Guests reach their food through a pair of clear doors on a serving robot, and this is the clear sheet of one door. Two per robot make 2,000 a year.

Aluminium rails hold it at top and bottom, in slots 4.5 mm wide and 5.5 mm deep whose floors are 754 mm apart. Along the free edge runs an aluminium strip with an equally wide slot, 3.5 mm deep, its floor 170.5 mm from the hinge axis. On the hinge side a soft seal ends 3.5 mm beyond that axis and mustn't rub. Elastic adhesive fills the slots.

People lean on the free edge with 100 N, and chairs and trolleys knock it. A splinter in the food would be serious. Kitchen heat can raise its temperature by 40 K, and it's wiped many times a day.

Knocks next to food rule out glass, and acrylic can crack into sharp pieces. Polycarbonate bends instead, so the leaf is a 4 mm sheet of it, routed on a vacuum table to a clean edge. Bare polycarbonate scratches easily, though, and wiped many times a day it would soon turn dull, so the sheet is bought with a hard coat on both faces. Its protective film stays on while it's routed. Adhesive grips the coat less readily than bare sheet, so the borders that lie in the slots are primed first.

Four millimetres leave 0.5 mm in the slots for adhesive. If the sheet alone carried 100 N at mid-height over its 752 mm, the moment would be 18.8 N m and the stress 41 MPa across its width, below the yield of about 60. The edge strip shares that load.

It is 752.5 mm high, standing on the lower slot's floor with 1.5 mm free at the top. Over 40 K the sheet outgrows the aluminium by (65 - 23) x 10⁻⁶ x 752.5 x 40 = 1.3 mm, so it never pushes the rails apart.

The width is 172 mm: it ends 0.5 mm short of the strip's slot floor, and 2 mm past the hinge axis, 1.5 mm clear of the seal. Corners have a 1 mm radius.

The part in CadQuery (millimetres):

```python
"""Door leaf, drawn lying flat: x = 0 is the hinge axis, and its height runs along y from the lower slot's floor."""

import cadquery as cq

BUSH_LIP = 1
FLOOR_Z = 331
ROOF_Z = 1107
PANE_T = 4  # polycarbonate sheet with a hard coat on both faces
PIVOT_X = 176
DOOR_GAP = 1
DOOR_PLAY = 3
LEAF_TAIL, LEAF_PLAY = 2, 1.5  # the leaf has room to grow in the top rail
RAIL_H = 14
RAIL_SLOT = 5.5
STRIP = (20, 8)
STRIP_SLOT = 3.5
RAIL_REACH = PIVOT_X - DOOR_GAP - STRIP[1]
PIVOT_COLLAR_T = 1
DOOR_Z, DOOR_TOP = FLOOR_Z + BUSH_LIP + PIVOT_COLLAR_T, ROOF_Z - DOOR_PLAY
STRIP_L = DOOR_TOP - DOOR_Z
LEAF_H = STRIP_L - 2 * (RAIL_H - RAIL_SLOT) - LEAF_PLAY

leaf = (
    cq.Workplane("XY", origin=(-LEAF_TAIL, 0, 0))
    .box(LEAF_TAIL + RAIL_REACH + STRIP_SLOT - 0.5, LEAF_H, PANE_T, centered=False)
    .edges("|Z")
    .fillet(1)
)

result = leaf
```
